- It sits between a flat rail and the round column that the rail is bolted to, so that the rail can't rock.
- Column: 50 mm outside, vertical. Rail: horizontal, 25 mm high, flat at the back.
- One M10 bolt passes through rail, this part and column, and pulls with 12.5 kN. Inside the column, a support tube 16 mm outside and 11 mm inside takes that pull.
- Hooks hang over the rail and reach 10 mm behind it. They slide along until this part stops them, and mustn't strike the column.
- Dark finish, indoors.
- 40,000 a year, four to a stand.

One face has to be flat and the other hollow to a 25 mm radius, with a hole through both. All of that can be formed in one direction of pull, so at 40,000 a year I press and sinter it in steel, with no machining.

It is a disc 25 mm in diameter, as high as the rail, so it gives the full seat without showing above or below. At the middle it is 10 mm thick, which keeps the hooks' backs in front of the column; at the sides it rises to about 13 mm round the tube. The bore is 11 mm, clear of the M10 bolt.

The pull passes mostly through the ring that the support tube backs, 106 mm2, at about 118 MPa.

The model, in CadQuery:

```python
"""Saddle."""

import cadquery as cq

TUBE_D = 50
M10_CLEAR = 11
SADDLE_D = 25
SADDLE_T = 10

thickness = SADDLE_T

tube = (
    cq.Workplane("XZ")
    .center(0, thickness + TUBE_D / 2)
    .circle(TUBE_D / 2)
    .extrude(SADDLE_D, both=True)
)

ring = (
    cq.Workplane("XY")
    .circle(SADDLE_D / 2)
    .circle(M10_CLEAR / 2)
    .extrude(thickness + SADDLE_D / 2)
    .cut(tube)
)

result = ring
```
